- Keeps rain and spray out of a drone's electronics bay, between a thin plastic cover and a flat aluminium plate.
- The cover's flange is a hexagon, 284 mm across flats with 20 mm corner radii. The dome rises from it at 252 mm across flats, measured inside, with 40 mm corners and a 4 mm radius at its foot.
- The plate's opening is 240 mm across flats with 30 mm corners, on the same centre.
- Six M3 screws at the hexagon's corners, at radius 152 mm, pull the flange down onto spacers, 6 mm in diameter and 2 mm high. The screws are 8 mm long and go through the plate into clinch nuts, which are open to the bay below.
- The flange is vacuum-formed and not quite flat. The screws must not bend it.
- The cover comes off for service, and the seal is used again.
- 60 a year.

A formed flange needs something soft that follows its waves at low force. Closed-cell foam does this and doesn't soak up water. I use 3 mm sheet: the spacers stop the screws at 2 mm, so at the screws the foam is always squeezed by a third, however hard someone tightens. Between them the flange's waves add to the squeeze or take from it; a rise of 1 mm would take all of it.

It is one closed ring, cut flat by laser, with no joint to leak. Outside it follows the flange. Inside it is 248 mm across flats, which gives an 18 mm band along the sides, about 12 mm of it under the flat of the flange, and keeps the foam 3 to 4 mm back from the plate's opening.

The six holes are 6 mm, so that the spacers locate the ring. The inner corners are rounded to 40 mm, which leaves 12 mm of unbroken foam between each hole and the bay. The flat of the flange presses only about 6 mm of that; the rest lies under the dome and the radius at its foot.

The ring doesn't stop water that follows a screw: it can run down the thread and through the open nut into the bay. Before the cover is used in rain, each screw needs a rubber-bonded sealing washer under its head, 1 mm thick, and must be 10 mm long instead of 8.

The part in CadQuery (millimetres):

```python
"""Canopy seal."""

import math
import cadquery as cq

ARMS = range(6)
ARM_STEP = 60
CANOPY_FLANGE = 142
CANOPY_CORNER = 20
CANOPY_SCREW_R = 152
CANOPY_ROWS = ((-1, 126, 40, 4), (15, 123, 44, 22), (30, 110, 48, 52), (42, 86, 48, 72), (49, 50, 36, 85))  # height, apothem, corner, slope
SEAL_T = 3
SEAL_APOTHEM = 124
SEAL_SPACER_D = 6


def polar(r, degrees):
    return r * math.cos(math.radians(degrees)), r * math.sin(math.radians(degrees))


def hexagon(apothem, corner, height):
    return (
        cq.Workplane("XY")
        .polygon(6, 2 * apothem / math.cos(math.pi / 6))
        .extrude(height)
        .edges("|Z")
        .fillet(corner)
    )


CANOPY_SCREWS = [polar(CANOPY_SCREW_R, k * ARM_STEP) for k in ARMS]

# closed-cell foam, which the spacers let the screws squeeze by a third
seal = (
    hexagon(CANOPY_FLANGE, CANOPY_CORNER, SEAL_T)
    .cut(hexagon(SEAL_APOTHEM, CANOPY_ROWS[0][2], SEAL_T))
    .faces(">Z")
    .workplane(origin=(0, 0, 0))
    .pushPoints(CANOPY_SCREWS)
    .hole(SEAL_SPACER_D)
)

result = seal
```
